In a pool cleaner, flowing water rocks an arch from wall to wall, ±18.5° about 500 times a minute, and leaks past the arch's two side edges. This piece closes one edge; 60,000 are needed a year. It sits in a curved rebate in the edge, between radii of 31.1 and 33.9 mm about the arch's centre, reaching 96° to each side of the crown; the arch itself ends at 101°. The rebate's floor is 17.9 mm from the arch's middle plane and the edge itself is at 28.5 mm. The chamber's ABS side wall stands 29.3 mm from that plane at the bottom and leans outward by 0.75° going up. The pressure across the arch is 8 kPa at most. The water is chlorinated and carries grit.

A fixed lip would rub hard at the bottom of the leaning wall and miss it at the top. I let the water push a loose strip outward until it meets the wall. Acetal slides well on wet ABS and takes up hardly any water, so it stays free in its groove.

The strip is a C of 33.6 mm outer radius, 2.2 mm thick, which leaves 0.3 mm on each side in the rebate. It reaches 95° each way, 1° short of the rebate's ends. At 10.5 mm wide it stands about 0.5 mm proud of the edge with 0.6 mm free behind it, so it can give way to grit.

The mould parts along the strip's middle and the gate is at the crown. The strip touches the wall near its lower ends first, and over the 36 mm up to the crown the wall leans away by about 0.5 mm. The water behind the crown then tips the strip by the same 0.75°. Over its width that takes 10.5 × tan 0.75° = 0.14 mm of play, and the rebate gives 0.3 mm on each side, so the strip can lie flat on the wall. One compromise remains. From each end of the strip to the end of the arch, 6° or about 3.5 mm, the edge stays bare, and its gap of about 0.8 mm to the wall still leaks.

CAD program (FreeCAD, mm):

```python
"""Seal. A C-shaped strip about the origin, open toward +x."""

import math
import FreeCAD as App
import Part
from FreeCAD import Vector

DRAFT = 0.75
SLOPE = math.tan(math.radians(DRAFT))
SEAL_R = 33.6
SEAL_T = 2.2
SEAL_W = 10.5
SEAL_SPAN = 95


def drafted(rise):
    return abs(rise) * SLOPE


lean = drafted(SEAL_W / 2)
points = [
    Vector(SEAL_T - SEAL_R - lean, 0, -SEAL_W / 2),
    Vector(SEAL_T - SEAL_R, 0, 0),
    Vector(SEAL_T - SEAL_R - lean, 0, SEAL_W / 2),
    Vector(lean - SEAL_R, 0, SEAL_W / 2),
    Vector(-SEAL_R, 0, 0),
    Vector(lean - SEAL_R, 0, -SEAL_W / 2),
]
section = Part.Face(Part.makePolygon(points + points[:1]))
section.rotate(Vector(0, 0, 0), Vector(0, 0, 1), -SEAL_SPAN)
seal = section.revolve(Vector(0, 0, 0), Vector(0, 0, 1), 2 * SEAL_SPAN)

result = seal
Part.show(result)
```
